- Clear back wall of a dust hood over a laboratory robot. It keeps hands and falling dust out, and lets heat and solvent vapour escape.
- Frame opening: 1,020 wide x 557 mm high, with a groove all round, 5.6 mm wide and 9 mm deep. The frame's corner pieces fill the corners outside the opening.
- Datum: middle of the opening's lower edge. A rigid cable duct passes through the wall, 97 wide x 157 mm high with R8.5 corners, centred 385 mm to one side and 152 mm up.
- An 8 mm drain hose, 84 mm to the other side, and a 1.6 mm tube, 462 mm to the duct's side, leave 32 mm above the datum.
- The robot's arm and head come no nearer to the wall than 160 mm.
- Room temperature 15 to 30 °C, changing humidity. The wall must neither jam nor drop out.
- 60 a year, no special tooling.

The wall is flat and full of openings, so I laser-cut it from 5 mm clear acrylic, which fits the 5.6 mm groove. The laser leaves stress in the cut edges, and solvent vapour can craze them, so I have the cut sheet annealed before it is fitted: it lies flat in an oven for two hours at 75 °C, and cools slowly in there, since quick cooling would bring new stress.

Acrylic grows with heat and moisture, so I leave 5 mm of room per metre: 5 mm in width and 3 mm in height. The sheet reaches into the grooves and measures 1,033 x 572 mm overall. Pushed fully to one side, it is still held by 4 mm on the other. Its corners are notched to clear the corner pieces.

Two rows of 23 holes, 20 mm wide, ventilate the hood. They lie 32 and 512 mm above the opening's lower edge, so warm air leaves at the top and draws fresh air in below. The pitch of 42 mm leaves 22 mm of sheet between holes and puts one at each hose position, so no extra cut-outs are needed. A finger passes a 20 mm hole, but it cannot reach the arm: ISO 13857 asks for 120 mm behind such a hole, and there are 160 mm.

The duct's window is 100 x 160 mm with R10 corners. That leaves 1.5 mm round the duct, or 3 mm on one side if the sheet has shifted, which is too little for a finger.

CAD program (CadQuery, mm):

```python
"""Rear panel, drawn about its own middle: x runs toward the duct's side, y up. The opening's lower edge lies at y = -277."""

import cadquery as cq


def row(centre, pitch, count):
    return [centre + (k - (count - 1) / 2) * pitch for k in range(count)]


HOOD_LONG = 1080
HOOD_HIGH = 620
MEMBER = 30
SILL_HIGH = 33
GROOVE_DEEP = 9
LONG_RAIL = HOOD_LONG - 2 * MEMBER
UPRIGHT = HOOD_HIGH - MEMBER - SILL_HIGH
PANEL, PANEL_PLAY = 5, 0.005  # extruded acrylic, 4.75 to 5.25 thick (ISO 7823-2); it has 5 mm a metre of room to grow
VENT_D, VENT_PITCH, VENT_COUNT, VENT_ROWS = 20, 42, 23, (32, 512)
PLUG_WINDOW, PLUG_WINDOW_AT = (100, 160), (925, 185)  # for the cable duct; its middle is measured from the hood's end and underside


def growth(length):
    """The room that a pane is left to grow in, to the half millimetre."""
    return round(2 * PANEL_PLAY * length) / 2


wide = LONG_RAIL - growth(LONG_RAIL)
high = UPRIGHT - growth(UPRIGHT)

vents = (
    cq.Workplane("XY")
    .pushPoints([(u, v - high / 2) for u in row(0, VENT_PITCH, VENT_COUNT) for v in VENT_ROWS])
    .circle(VENT_D / 2)
    .extrude(PANEL / 2, both=True)
)
plug_window = (
    cq.Workplane("XY")
    .box(*PLUG_WINDOW, PANEL)
    .edges("|Z")
    .fillet(VENT_D / 2)
    .translate((PLUG_WINDOW_AT[0] - HOOD_LONG / 2, PLUG_WINDOW_AT[1] - SILL_HIGH - high / 2, 0))
)
pane = (
    cq.Workplane("XY")
    .box(wide + 2 * GROOVE_DEEP, high, PANEL)
    .union(cq.Workplane("XY").box(wide, high + 2 * GROOVE_DEEP, PANEL))
    .cut(vents)
    .cut(plug_window)
)

# Once cut, the sheet is annealed for two hours at 75 °C and cooled slowly, against crazing at the laser-cut edges.
result = pane
```
